- Covers a quadcopter's electronics and carries its battery on top.
- Datum: frame centre on the upper plate, z up, nose toward -y.
- M3 posts: 35 high at (±33.9, ±33.9) and (±17, 96); 37 high at (±23, -77).
- Battery: 72 x 164 mm, 1.28 kg, centred at y 4 on a rubber pad, a ring 54 x 140 mm outside with sides 8 mm wide. A 20 mm strap holds it. Hard landing: 150 N.
- Nose cover: meets this part at y -99, 84 wide, top at z 41, with a foam gasket between.
- Aerial mast on top: M3 at (±22, 132 ±11). Its receiver needs screws at (±11, 128) and a cable hole at (0, 120).
- Radio housing on the plate: 92 x 64 x 13, centred at y 96.
- Frame below: the upper plate and a lower one, each 2 mm thick and 66 wide between the arms, with the 10 mm arms between them along the diagonals; underside at z -14. This part covers the gap between the plates at the left and right.
- Motor wires, 2.2 mm thick, leave along the diagonals at floor level.
- Sun and showers; warm air must get out. 300 a year.

ASA stands sun, and printing avoids a mould for 300 a year. The cover prints with its deck on the bed. Walls are 1.8 mm and the deck 2 mm, at z 41, level with the nose.

The middles of the long sides of the battery's pad lie about 11 mm inside the side walls. In a hard landing the deck between them sees about 11 MPa, counted without the length lost to the strap slots.

The strap runs through a closed tunnel under the deck, so it can't touch the wiring and its slots don't open into the electronics. Bosses over the posts have 4.5 mm bores for metal sleeves, which take the screws' preload instead of the plastic. The side walls bulge round the four corner posts, and notches 4.2 mm high under the bulges let the motor wires out. Between the arms, a skirt 38 mm long on each side reaches down to z -14 over the gap between the plates, 1.2 mm clear of their edges.

The front is open, with a rib under the deck for the gasket. The tail is cut out over the radio housing and has five slots for warm air.

The model, in CadQuery:

```python
"""Main cover."""

import math
import cadquery as cq

M3_INSERT = 4
INSERT_LENGTH = 4
WALL = 1.8
SLEEVE_D = 4.5
BOSS_D = SLEEVE_D + 2 * WALL
ARM_ANGLES = (-45, 45, 135, 225)  # front left, rear left, rear right, front right
ARM_Z = 161
ARM_T = 10
PLATE_T = 2
ARM_TOP = ARM_Z + ARM_T
FLOOR_Z = ARM_TOP + PLATE_T
NOSE_FLOOR_Z = FLOOR_Z + PLATE_T
POST_R = 48
STRUT_X = 23
STRUT_Y = (-77, -92)
STRUTS = [(s * STRUT_X, y) for y in STRUT_Y for s in (1, -1)]
DECK_Z, DECK_T, SEAM_Y, SEAM_GAP = 214, 2, -99, 0.7
SEAM_RIB = 2
POST_L = 35
LONG_SLEEVE, SHORT_SLEEVE = DECK_Z - FLOOR_Z - POST_L, DECK_Z - NOSE_FLOOR_Z - POST_L  # over the posts on the upper plate, and on the nose plate
CORNER_POSTS = [(POST_R * math.cos(math.radians(a)), POST_R * math.sin(math.radians(a))) for a in ARM_ANGLES]
STRUT_POSTS, TAIL_POSTS = STRUTS[:2], [(s * 17, 96) for s in (1, -1)]
BODY_W, BULGE_R, SKIRT_L, SKIRT_Z = 72, 8.5, 38, 159
MAIN_COVER = [(42, SEAM_Y + SEAM_GAP, 0), (33, -46, 0), (BODY_W / 2, -30, 0), (BODY_W / 2, 30, 0), (33, 46, 0), (24, 100, 60), (17, 138, 4)]
WIRE_NOTCH_R, WIRE_NOTCH_H = 12.5, 4.2
STRAP_Y = 4
STRAP_W = 20
STRAP_SPAN = 56
STRAP_SLOT, STRAP_TUNNEL_H, STRAP_RAMP = (3, STRAP_W + 2), 3.5, 2.5
MAST_Y = 132
MAST_FOOT_D = 42
MAST_EARS = [(sx * 22, sy * 11) for sx in (1, -1) for sy in (1, -1)]
EAR_R = 4
GNSS_SCREWS = [(s * 11, -4) for s in (1, -1)]
GNSS_CABLE = (0, -12)
BAY_Y, BAY_W, BAY_L, BAY_H = 96, 92, 64, 13


def mirrored(corners):
    """The closed outline whose half at +x is corners."""
    return corners + [(-x, y) for x, y in reversed(corners)]


def blended(wire, radius):
    """The outline with its inside corners rounded."""
    return wire.offset2D(radius)[0].offset2D(-radius)[0]


def pair(pitch, y=0):
    return [(pitch / 2, y), (-pitch / 2, y)]


def prism(wire, length):
    return cq.Workplane(obj=wire).toPending().extrude(length)


def main_plan():
    points = mirrored([c[:2] for c in MAIN_COVER])
    plan = cq.Sketch().polygon(points + points[:1])
    for x, y, r in MAIN_COVER:
        if r:
            corners = cq.selectors.BoxSelector((-x - 1, y - 1, -1), (x + 1, y + 1, 1))
            plan = plan.reset().vertices(corners).fillet(r)
    plan = plan.reset().push(CORNER_POSTS).circle(BULGE_R)
    return blended(plan.reset().clean().wires().val(), 4)


def mast_flange():
    flange = cq.Workplane("XY").circle(MAST_FOOT_D / 2 + 1).extrude(-DECK_T)
    for x, y in MAST_EARS[:2]:
        flange = flange.union(
            cq.Workplane("XY")
            .slot2D(2 * math.hypot(x, y) + 2 * EAR_R, 2 * EAR_R, math.degrees(math.atan2(y, x)))
            .extrude(-DECK_T)
        )
    return blended(flange.faces(">Z").wires().val(), 3)


height = DECK_Z - FLOOR_Z
under = height - DECK_T
plan = main_plan()
top = cq.Workplane("XY", origin=(0, 0, height))
mast = cq.Workplane("XY", origin=(0, MAST_Y, height))

cover = (
    prism(plan, height)
    .cut(prism(plan.offset2D(-WALL)[0], under))
    .cut(
        cq.Workplane("XY", origin=(0, SEAM_Y, 0))
        .rect(2 * (MAIN_COVER[0][0] - WALL - 0.6), 8)
        .extrude(under)
    )
)

# skirts between the arms
cover = cover.union(
    cq.Workplane("XY").pushPoints(pair(BODY_W - WALL)).rect(WALL, SKIRT_L).extrude(SKIRT_Z - FLOOR_Z)
)

cover = cover.union(prism(mast_flange(), DECK_T).translate((0, MAST_Y, under)))

for posts, depth in ((CORNER_POSTS + TAIL_POSTS, LONG_SLEEVE), (STRUT_POSTS, SHORT_SLEEVE)):
    cover = cover.union(top.pushPoints(posts).circle(BOSS_D / 2).extrude(-depth))
    cover = cover.cut(top.pushPoints(posts).circle(SLEEVE_D / 2).extrude(-depth))

cover = (
    cover.union(mast.pushPoints(MAST_EARS).circle(EAR_R - 0.1).extrude(-INSERT_LENGTH - 1))
    .cut(mast.pushPoints(MAST_EARS).circle(M3_INSERT / 2).extrude(-INSERT_LENGTH - 1))
    .cut(mast.pushPoints(GNSS_SCREWS).circle(SLEEVE_D / 2).extrude(-DECK_T))
    .cut(mast.pushPoints([GNSS_CABLE]).circle(4).extrude(-DECK_T))
)

# bears on the seam's gasket
cover = cover.union(
    cq.Workplane("XY", origin=(0, SEAM_Y + SEAM_GAP, under - SEAM_RIB))
    .box(2 * MAIN_COVER[0][0] - WALL, WALL, SEAM_RIB, centered=(True, False, False))
)

cover = cover.cut(
    cq.Workplane("XY", origin=(0, 0, under))
    .pushPoints(pair(STRAP_SPAN + STRAP_SLOT[0], STRAP_Y))
    .rect(*STRAP_SLOT)
    .extrude(DECK_T)
)


def strap_tunnel(wall):
    end, floor, ramp = STRAP_SPAN / 2 + STRAP_SLOT[0] + wall, -STRAP_TUNNEL_H - wall, STRAP_RAMP + wall / 2
    return (
        cq.Workplane("XZ", origin=(0, STRAP_Y, under))
        .polyline(mirrored([(end, 0), (end, floor + ramp), (end - ramp, floor)]))
        .close()
        .extrude(STRAP_SLOT[1] / 2 + wall, both=True)
    )


# a tunnel leads the strap from slot to slot
cover = cover.union(strap_tunnel(WALL)).cut(strap_tunnel(0))

# the motor wires leave under the bulges
cover = cover.cut(cq.Workplane("XY").pushPoints(CORNER_POSTS).circle(WIRE_NOTCH_R).extrude(WIRE_NOTCH_H))

# the tail straddles the radio housing
cover = cover.cut(
    cq.Workplane("XY", origin=(0, BAY_Y, 0)).rect(BAY_W, BAY_L + 0.6).extrude(BAY_H + 0.3)
)

# air leaves at the tail
cover = cover.cut(
    cq.Workplane("XY", origin=(0, MAIN_COVER[-1][1], 20)).rarray(5, 1, 5, 1).box(2.4, 3 * WALL, 22)
)

result = cover
```
